- Steel straps hold a row of eight battery cells together. This part keeps them off the cells' thin wrapping film, along one long side of the row.
- Row: 411 mm long between its end plates, cells 160 mm wide and 115.5 high. The end plates are 161 wide, so they stand 0.5 mm proud of the cells on each side.
- Straps: stainless, 25 × 0.6 mm, at 15.5 to 40.5 and 75.5 to 100.5 mm above the cells' feet. They are pushed down over the pressed row from above, then stay tight for ten years.
- A plastic skirt hangs over the cells' upper edge, down to 111.5 mm above their feet.
- Cells in one row differ by up to about 55 V.
- Two rows per module, two sides each: 16,000 a year.

If a strap rubbed through the film of two cells, it would join them electrically. The liner therefore has to resist a steel edge sliding down it as well as insulate. Vulcanised fibre is tough against scuffing and cheap, and a steel-rule die cuts it from self-adhesive sheet.

- **Thickness, 0.5 mm.** It fills the step between the cells and the end plates, so the straps run straight along the side.
- **Length, 408 mm.** One piece covers all eight cells and the gaps between them, and leaves no joint for a strap to catch on. At 411 mm it would have no play: it would be just as long as the space between the end plates, which is shorter still while the row is pressed for the straps to drop over, and fibre grows in damp air. It would buckle or ride up on a plate, in the straps' way. So 1.5 mm is left free at each end; the cells' upright edges are rounded to 3 mm, so their flat sides stay covered. The sheet's grain runs along the row, because fibre grows more across it.
- **Height, 110 mm.** It reaches 9.5 mm above the upper strap and ends 1.5 mm below the skirt, so the two cannot catch.
- **Corners.** They are rounded to 3 mm.

The part in OpenSCAD (millimetres):

```openscad
// Side liner, drawn flat about its middle: x runs along the row and the sheet's grain, y up its side. The cells' feet are level with its lower edge, at y = -55.

$fn = 96;

CELL_T = 50;
CELL_R = 3;
ROW_CELLS = 8;
SEPARATOR_T = 0.25;
SIDE_LINER_T = 0.5;
SIDE_LINER_H = 110;
SIDE_LINER_PLAY = 1.5; // to each end plate, for the pressing of the row and the fibre's growth in damp air
PAD_GAP = 1.5;
CELL_PITCH = CELL_T + PAD_GAP;
ROW_L = ROW_CELLS * CELL_PITCH - PAD_GAP + 2 * SEPARATOR_T;
length = ROW_L - 2 * SIDE_LINER_PLAY;
width = SIDE_LINER_H;
thickness = SIDE_LINER_T;

module rectangle_rounded(length, width, r) {
    offset(r = r)
        square([length - 2 * r, width - 2 * r], center = true);
}

linear_extrude(height = thickness)
    rectangle_rounded(length, width, CELL_R);
```
